Design the outer casing of a jet thruster on a rescue robot's leg. It takes the knocks, lets water in and keeps hands out. Distances run aft from the mounting flange's face; 270 degrees is straight down.

- Flange: 141 mm across, with a 14 mm long spigot that tapers from 133.6 mm and carries a 129 x 2.5 mm O-ring.
- M4 threads in the spigot at 10 mm, in threes 10 degrees apart, centred on 190, 250, 290 and 350 degrees.
- Pump inside: 120 mm across at 145 mm. Its flat nozzle, 79.5 x 45 mm outside with round ends, finishes at 273 mm.
- A 6 x 6 mm sponge ring round the nozzle must be squeezed to keep air out.
- Flow: 24 l/s, drawn from below only. No 12 mm finger may enter.
- Load: 300 N down at 250 mm, without touching the pump.
- Sun and salt water; 1,200 a year.

A long tapered shell with a grating suits injection moulding: a core draws out of the front, and one slide forms all the intake slots. ASA stands up to sunlight.

The outside falls from 141 mm at the flange toward 126 mm at the tail, over a length of 274 mm. The wall thins only from 3.5 to 2.7 mm, so the bore tapers too and releases the core.

Underneath are 36 slots, 8.5 x 28 mm, in four rows of nine. Their width stops the 12 mm finger. Together they open about 8,000 mm², so 24 l/s enters at roughly 3 m/s.

The tail opening clears the nozzle by about 2.5 mm all round, so a push on the shell doesn't reach the pump straight away. A collar inside holds the sponge ring across that gap. The skirt slides over the O-ring, and twelve countersunk holes, drilled in a jig, share the load from the tail.

The model, in build123d:

```python
"""Sleeve."""

from build123d import *

LEG_R = 70.5
SLEEVE_L = 274
SLEEVE_TIP_R = 63
SLEEVE_EDGE = 7
SLEEVE_CROWN = 5
SLEEVE_FLAT_R = 41
SKIRT_WALL, SLEEVE_WALL = 3.5, 2.7  # the wall tapers from the skirt, which slides over the flange's spigot, to the tail
SLEEVE_SCREW_Z = 10
SLEEVE_SINK = 0.25
SLEEVE_SCREWS = [middle + 10 * k for middle in (190, 250, 290, 350) for k in (-1, 0, 1)]  # angles: four rows of three underneath share a push on the tail
WINDOW_W, WINDOW_PITCH, WINDOWS, WINDOW_ROWS = 8.5, 12, 9, [(18 + 32 * k, 46 + 32 * k) for k in range(4)]  # intake grating in the underside
SUNK_HEAD = 9
PUMP_WALL = 2.5
MOUTH_W, MOUTH_H = 74.5, 40  # the nozzle's mouth is wide and low, so that it lies under water either way up when the pump draws through it
NOZZLE_SEAL = (6.4, 6)
PUMP_CLEAR = 2.5  # the sleeve stands this far off the pump, so that knocks don't reach it


def outline(points, plane=Plane.XY):
    """A sketch through corners (u, v) or (u, v, corner radius)."""
    with BuildSketch(plane) as sketch:
        Polygon(*[p[:2] for p in points], align=None)
        for u, v, r in (p for p in points if len(p) > 2 and p[2]):
            fillet(sketch.vertices().sort_by_distance((u, v, 0))[0], r)
    return sketch.sketch


def half_section(points):
    """The half section (radius, height) of a round piece, to be revolved about Z."""
    return outline(points, Plane.XZ)


CLEAR = {3: 3.4, 4: 4.5, 5: 5.5}


def turned(points):
    with BuildPart() as piece:
        revolve(half_section(points), Axis.Z)
    return piece.part


def countersunk(size, mouth, through):
    r = CLEAR[size] / 2
    return turned([(0, 1), (0, -through), (r, -through), (r, r - mouth / 2), (mouth / 2, 0), (mouth / 2, 1)])


def radial(angle, r, z):
    """A place on a cylinder, with its z pointing outward."""
    return Rot(0, 0, angle) * Pos(r, 0, z) * Rot(0, 90, 0)


def sleeve_r(z):
    return LEG_R + (SLEEVE_TIP_R - LEG_R) * z / SLEEVE_L


def sleeve_bore(z):
    return sleeve_r(z) - SKIRT_WALL + (SKIRT_WALL - SLEEVE_WALL) * z / SLEEVE_L


def mouth_plan(out, z=0):
    with BuildSketch(Plane.XY.offset(z)) as plan:
        SlotOverall(MOUTH_W + 2 * out, MOUTH_H + 2 * out)
    return plan.sketch


COLLAR_SEAT_Z = SLEEVE_L - SKIRT_WALL


def sleeve_form(inset):
    end = SLEEVE_L - inset
    edge = end - SLEEVE_CROWN + inset / 5
    radius, start = (sleeve_bore, -5) if inset else (sleeve_r, 0)
    return turned([(0, start), (radius(start), start), (radius(edge), edge, SLEEVE_EDGE - inset), (SLEEVE_FLAT_R, end, 50 - inset), (0, end)])


def sleeve_windows():
    with BuildPart() as windows:
        with BuildSketch(Plane((0, -LEG_R - 2, 0), x_dir=(-1, 0, 0), z_dir=(0, 1, 0))):
            for start, end in WINDOW_ROWS:
                with Locations(*[(WINDOW_PITCH * (k - (WINDOWS - 1) / 2), (start + end) / 2) for k in range(WINDOWS)]):
                    RectangleRounded(WINDOW_W, end - start, 3)
        extrude(amount=LEG_R * 0.75, taper=1)
    return windows.part


def sleeve_moulding():
    (out, section), root = NOZZLE_SEAL, COLLAR_SEAT_Z + 1.5
    mouth = COLLAR_SEAT_Z - section - 0.5
    with BuildPart() as collar:
        extrude(mouth_plan(out + 2, root), amount=mouth - root, taper=1)
        extrude(mouth_plan(out + 0.1, mouth), amount=COLLAR_SEAT_Z - mouth, taper=0.8, mode=Mode.SUBTRACT)
        chamfer(collar.faces().sort_by(Axis.Z)[0].inner_wires()[0].edges(), 0.45)
    with BuildPart() as sleeve:
        add(sleeve_form(0))
        add(sleeve_form(SLEEVE_WALL), mode=Mode.SUBTRACT)
        chamfer(sleeve.edges().group_by(Axis.Z)[0].sort_by(SortBy.RADIUS)[0], 0.6)
        add(collar.part)
        add(sleeve_windows(), mode=Mode.SUBTRACT)
        extrude(mouth_plan(PUMP_WALL + PUMP_CLEAR, mouth), amount=SLEEVE_L + 1 - mouth, taper=1, mode=Mode.SUBTRACT)
    return sleeve.part


with BuildPart() as sleeve:
    add(sleeve_moulding())
    with Locations(*[radial(a, sleeve_r(SLEEVE_SCREW_Z), SLEEVE_SCREW_Z) for a in SLEEVE_SCREWS]):
        add(countersunk(4, SUNK_HEAD + 2 * SLEEVE_SINK, 5), mode=Mode.SUBTRACT)

result = sleeve.part
```
